We need the housing that tilts at the end of a robot's forearm and contains the tool-rotation motor. Datum: where tilt axis y (left positive) crosses tool axis x (forward).

The motor is 40 mm square, with plugs reaching 30 mm above its axis. It hangs from a 76 × 84 mm plate at x = 41 and extends back 105 mm. The plate has screws at y ±31, z ±35 and 4 mm dowels at y = -30, z ±26.

On the right, a steel hub meets the body at y = -30: pilot 13.96 mm, 5 mm long, six M5 on a 26 mm circle. Round it stands a fixed boss, 66 mm across, up to y = -31; the forearm's cheek is at y = -40, with a zero notch in its top edge at x = 0. On the left, a 54 × 64 mm face seal and a cable drum with two M3 screws, at x = 0, z ±5, seat at y = 33.5; leads leave there, beside the drum's 18 mm foot, above and behind the tilt axis. A fixed plate lies at y = 41.4.

Behind, sweep within 88 mm radius. Peak torque 34 N m. 2,000 yearly.

The motor goes in from the front, so the body is a box open at that end. That also lets one core draw straight out of a gravity die. A356 keeps it light at the end of the arm, and both the outside and the room taper by 1.5°.

The box is 76 × 84 mm at the front and runs from x = 41 to -72. Its rear corners sweep about 80 mm. Top and bottom walls are 7 mm, the left 9 and the closed end 6.

The right wall starts at 14 mm, because a 70 mm recess, cut in to y = -30, must clear the forearm's boss. About 7 mm remains behind the hub for the M5 threads. At 34 N m each screw would see only 34 / (6 × 0.013) = 436 N across it, even without friction.

On the left, a shallow 64 mm recess seats the face seal, and a short slot leads the cables out beside the tilt axis. A notch marks zero.

The part in CadQuery (millimetres):

```python
"""Wrist body."""

import math
import cadquery as cq

DRAFT, STOCK, LEAD = 1.5, 2, 0.5
WITNESS_W = 2.2
PITCH = {3: 0.5, 4: 0.7, 5: 0.8}


def polar(r, angle):
    return r * math.cos(math.radians(angle)), r * math.sin(math.radians(angle))


FACE_SEAL_D = 64
HUB_SCREWS = [polar(13, 60 * k) for k in range(6)]
HUB_PILOT = 14
HUB_Y = -30
WRIST_W = 38
WRIST_H = 42
WRIST_BACK = -72
WRIST_FRONT = 41
WRIST_SCREWS = [(-31, -35), (-31, 35), (31, -35), (31, 35)]
WRIST_PINS = [(-30, -26), (-30, 26)]
FACE_SEAL_Y = 33.5
DRUM_D = 32
DRUM_SCREWS = [(-5, 0), (5, 0)]  # z, x
COIL_R = DRUM_D / 2 + 2.6
LEAD_SLOT = (100, 136)


def drafted(x, outline, height, edge):
    """A body that runs back from x with the moulds' draft, its far edge rounded."""
    return (
        cq.Workplane(cq.Plane((x, 0, 0), (0, 1, 0), (-1, 0, 0)))
        .placeSketch(outline)
        .extrude(height, taper=DRAFT)
        .faces("<X")
        .edges()
        .fillet(edge)
    )


def sunk(side, spots, section):
    """Bodies of revolution below a workplane, from their half section (diameter, z)."""
    tool = (
        cq.Workplane("XZ")
        .polyline([(0, 0)] + [(d / 2, z) for d, z in section])
        .close()
        .revolve(360, (0, 0), (0, 1))
        .val()
    )
    return side.pushPoints(spots).eachpoint(lambda loc: tool.moved(loc), True)


def drill_point(d):
    return d / 2 * math.tan(math.radians(20))


def seat(side, spots, d, depth):
    """An H7 bore with its lead-in."""
    return sunk(side, spots, [(d + 2 * LEAD, 0), (d, -LEAD), (d, -depth), (0, -depth)])


def reamed(side, spots, d, depth):
    drill = d - 0.2
    return sunk(side, spots, [(d, 0), (d, -depth), (drill, -depth), (drill, -depth - 1), (0, -depth - 1 - drill_point(drill))])


def tapped(side, spots, m, length):
    pitch = PITCH[m]
    d, depth = round(m - pitch + 0.01, 1), length + 2 * pitch
    return sunk(side, spots, [(m, 0), (m, -length), (d, -length), (d, -depth), (0, -depth - drill_point(d))])


def front():
    return cq.Workplane("YZ", origin=(WRIST_FRONT, 0, 0))


def right(y):
    return cq.Workplane("XZ", origin=(0, y, 0))


def left(y):
    return cq.Workplane("ZX", origin=(0, y, 0))


skin = drafted(
    WRIST_FRONT + STOCK,
    cq.Sketch().rect(2 * WRIST_W, 2 * WRIST_H).vertices().fillet(8),
    WRIST_FRONT + STOCK - WRIST_BACK,
    4,
)
room = drafted(
    WRIST_FRONT + STOCK + 1,
    cq.Sketch()
    .polygon([(-24, -35), (22, -35), (29, -28), (29, 28), (22, 35), (-24, 35), (-24, -35)])
    .vertices()
    .fillet(7),
    WRIST_FRONT - WRIST_BACK - 3,
    3,
)

wrist = skin.cut(room).cut(front().rect(200, 200).extrude(50))
wrist = wrist.cut(tapped(front(), WRIST_SCREWS, 4, 10))
wrist = wrist.cut(reamed(front(), WRIST_PINS, 4, 6))

# the hub's side
wrist = wrist.cut(right(HUB_Y).circle(70 / 2).extrude(WRIST_W + HUB_Y))
wrist = wrist.cut(seat(right(HUB_Y), [(0, 0)], HUB_PILOT, 9))
wrist = wrist.cut(tapped(right(HUB_Y), HUB_SCREWS, 5, 10))

# a zero notch
wrist = wrist.cut(
    right(6 - WRIST_W).center(0, WRIST_H - 1).slot2D(6 + WITNESS_W, WITNESS_W, 90).extrude(6)
)

# the drum's side, with the slot for the leads
wrist = wrist.cut(left(FACE_SEAL_Y).circle(FACE_SEAL_D / 2).extrude(WRIST_W - FACE_SEAL_Y))
half_angle = math.radians(LEAD_SLOT[1] - LEAD_SLOT[0]) / 2
mid_angle = (LEAD_SLOT[0] + LEAD_SLOT[1]) / 2
wrist = wrist.cut(
    right(FACE_SEAL_Y)
    .center(*polar(COIL_R * math.cos(half_angle), mid_angle))
    .slot2D(2 * COIL_R * math.sin(half_angle) + 11, 11, mid_angle + 90)
    .extrude(8)
)
wrist = wrist.cut(tapped(left(FACE_SEAL_Y), DRUM_SCREWS, 3, 7))

result = wrist
```
